Drivers of a small off-road vehicle need a wrench for changing wheels, which is stowed in a fender bracket.

In use:
- 19 mm hexagon wheel nuts, tightened to 100 N m; knuckles must clear the wheel.
- The other end prises off hub caps.
- The wrench standard asks 350 N m of the socket, and 30 HRC or more.

Stowed:
- The prising end goes through a slot 13 mm wide in a 2.5 mm sheet. The slot's top edge is 2.4 mm above the handle's axis, and the handle must stop there.
- The handle is gripped between steel and rubber faces 12.2 mm apart; the rubber should be squeezed by about 0.5 mm.
- The jack alongside ends 247 mm from the slot; any bend must pass beyond it.
- Overall stowed length: at most 380 mm.

Outdoor storage; 50,000 a year.

The grip fixes the handle: 12.2 + 0.5 gives a 12.7 mm round shank where it is held. At 100 N m, pulled 60 mm from the tip, it sees 404 × 160 / 201 ≈ 320 MPa in bending. The standard's 350 N m brings 3.5 times that, so I use 42CrMo4, quenched and tempered to about 45 HRC.

The standard's 350 N m, put on through the handle, would give 350,000 / 201 ≈ 1,740 MPa at the bend of a 12.7 mm shank. This steel yields at about 1,300, so the handle would stay bent from about 260 N m. From 220 mm behind the tip, just past the bracket's grip, the shank therefore thickens to 15 mm, up to the socket (350,000 / 331 ≈ 1,060 MPa). At 15 mm all along, it would squeeze the rubber by 2.8 mm instead of 0.5.

A hand centred 60 mm from the tip pulls with 350,000 / (260 × sin 72°) ≈ 1,415 N for those 350 N m. The end of the thin part then sees 1,415 × 160 / 201 ≈ 1,130 MPa. Beside the socket, 1,415 × 166 / 331 ≈ 710 MPa of bending and 350,000 / 663 ≈ 530 MPa of shear come to about 1,160. Both stay below the yield.

The shank is 320 mm long to the bend's corner, which puts the socket leg past the jack. For the jack alone 285 mm would do, but the same 350 N m would then take a harder pull, and the thin part would see about 1,300 MPa, its yield. Stowed, the wrench is 371 mm long. The bend turns 72°, so the handle leans 18° away from the wheel and gives the knuckles room.

The tip is flattened from 2.5 mm at its end to 4.4 mm, which leaves 0.2 mm under the slot's edge. After 14 mm it thickens steeply and stops in the slot.

The socket is 30.5 mm outside, with about 4 mm of wall at the hexagon's corners. The hexagon is 19.3 mm across flats and 15 mm deep. The 19.5 mm pilot hole goes 3 mm deeper for the broach's chips, and the broach cuts only the corners.

Forging in the plane of the bend makes shank, socket and tip one piece, with no weld to harden. The mouth keeps its 5° draft as forged.

CAD program (OpenSCAD, mm):

```openscad
/*
Lug wrench.

The origin is at the socket's mouth, with the socket's leg along +X and the bend in the XY plane.
The bracket's slot, from which the brief measures, is at the other end, 14.3 mm from the tip.
*/

$fn = 96;

SHANK_D = 12.7;
SHANK_L = 320;
LEG_L = 117.5;
WRENCH_BEND = 72;
WRENCH_R = 36;
// past the bracket's grip, GRIP_L from the tip, the shank thickens for 350 N m
ROOT_D = 15;
GRIP_L = 220;
STEP_L = 10;
TIP_W = 10.5;
BLADE_L = 14;
TAPER_L = 8;
TIP_T = 2.5;
BLADE_T = 4.4;
SOCKET_D = 30.5;
SOCKET_L = 18;
CONE_L = 12;
SOCKET_BLEND = 8;
RIM_R = 2;
MOUTH_DRAFT = 5;  // the mouth stays as forged
// for 19 mm (3/4 in) wheel nuts
HEX_AF = 19.3;
HEX_DEPTH = 15;
LEAD_IN_D = 23;
PILOT_D = 19.5;
PILOT_DEPTH = 18;
DRILL_POINT = 118;
TAPER_RISE = (SHANK_D - BLADE_T) / 2 + 0.5;

tangent = WRENCH_R * tan(WRENCH_BEND / 2);  // from the bend's corner to either end of its arc
eps = 0.05;

// Arc of radius r that rounds the corner p between its neighbours a and b
function fillet(a, p, b, r, steps = 16) =
    let (
        u = (a - p) / norm(a - p),
        v = (b - p) / norm(b - p),
        half = acos(u * v) / 2,
        centre = p + (u + v) / norm(u + v) * r / sin(half),
        first = p + u * r / tan(half) - centre,
        start = atan2(first.y, first.x),
        sweep = -sign(cross(u, v)) * (180 - 2 * half)
    )
    [for (i = [0:steps]) centre + r * [cos(start + sweep * i / steps), sin(start + sweep * i / steps)]];

// Solid of revolution about X, from [x, radius] points
module turned(profile) {
    rotate([90, 0, 90])
        rotate_extrude()
            polygon([for (p = profile) [p.y, p.x]]);
}

// Prism along Y, from [x, z] points
module prism_y(profile, width) {
    rotate([90, 0, 0])
        linear_extrude(height = width, center = true)
            polygon(profile);
}

// Moves from the tip's own frame, with +X into the shank, to the wrench's
module at_wrench_tip() {
    translate([LEG_L, 0, 0])
        rotate(WRENCH_BEND)
            translate([SHANK_L, 0, 0])
                rotate(180)
                    children();
}

// thick part of the shank, round the bend
module bend() {
    translate([LEG_L - tangent, WRENCH_R, 0])
        rotate(-90)
            rotate_extrude(angle = WRENCH_BEND, $fn = 240)
                translate([WRENCH_R, 0])
                    circle(d = ROOT_D, $fn = 96);
}

// socket, with its leg up to the bend
module socket() {
    leg_end = LEG_L - tangent + eps;
    rim = [0, SOCKET_D / 2];
    shoulder = [SOCKET_L, SOCKET_D / 2];
    throat = [SOCKET_L + CONE_L, ROOT_D / 2];
    draft = SOCKET_D * tan(MOUTH_DRAFT);

    difference() {
        turned(concat(
            [[-eps, 0], [leg_end, 0], [leg_end, ROOT_D / 2]],
            fillet([leg_end, ROOT_D / 2], throat, shoulder, SOCKET_BLEND),
            fillet(throat, shoulder, rim, SOCKET_BLEND),
            fillet(shoulder, rim, [0, 0], RIM_R)
        ));
        // mouth
        prism_y([
            [0, 0],
            [draft, SOCKET_D],
            [-SOCKET_D, SOCKET_D],
            [-SOCKET_D, -SOCKET_D],
            [draft, -SOCKET_D]
        ], 2 * SOCKET_D);
    }
}

module flat() {
    prism_y([
        [-eps, TIP_T / 2],
        [0, TIP_T / 2],
        [BLADE_L, BLADE_T / 2],
        [BLADE_L + TAPER_L, BLADE_T / 2 + TAPER_RISE],
        [0, SHANK_D],
        [-eps, SHANK_D]
    ], 2 * SHANK_D);
}

// straight part of the shank, with the pry tip flattened from both sides
module tip() {
    blade = BLADE_L + TAPER_L;
    root = GRIP_L + STEP_L;
    shank_end = SHANK_L - tangent + eps;

    difference() {
        turned([
            [0, 0],
            [shank_end, 0],
            [shank_end, ROOT_D / 2],
            [root, ROOT_D / 2],
            [GRIP_L, SHANK_D / 2],
            [blade, SHANK_D / 2],
            [0, TIP_W / 2]
        ]);
        flat();
        mirror([0, 0, 1]) flat();
    }
}

module wrench_forging() {
    union() {
        bend();
        socket();
        at_wrench_tip() tip();
    }
}

// pilot hole with its lead-in
module pilot() {
    point = PILOT_DEPTH + PILOT_D / 2 / tan(DRILL_POINT / 2);
    turned([
        [-eps, 0],
        [point, 0],
        [PILOT_DEPTH, PILOT_D / 2],
        [(LEAD_IN_D - PILOT_D) / 2, PILOT_D / 2],
        [0, LEAD_IN_D / 2],
        [-eps, LEAD_IN_D / 2]
    ]);
}

// hexagon, with two corners in the plane of the bend
module hexagon() {
    rotate([90, 0, 90])
        translate([0, 0, -eps])
            cylinder(d = HEX_AF / cos(30), h = HEX_DEPTH + eps, $fn = 6);
}

difference() {
    wrench_forging();
    pilot();
    hexagon();
}
```
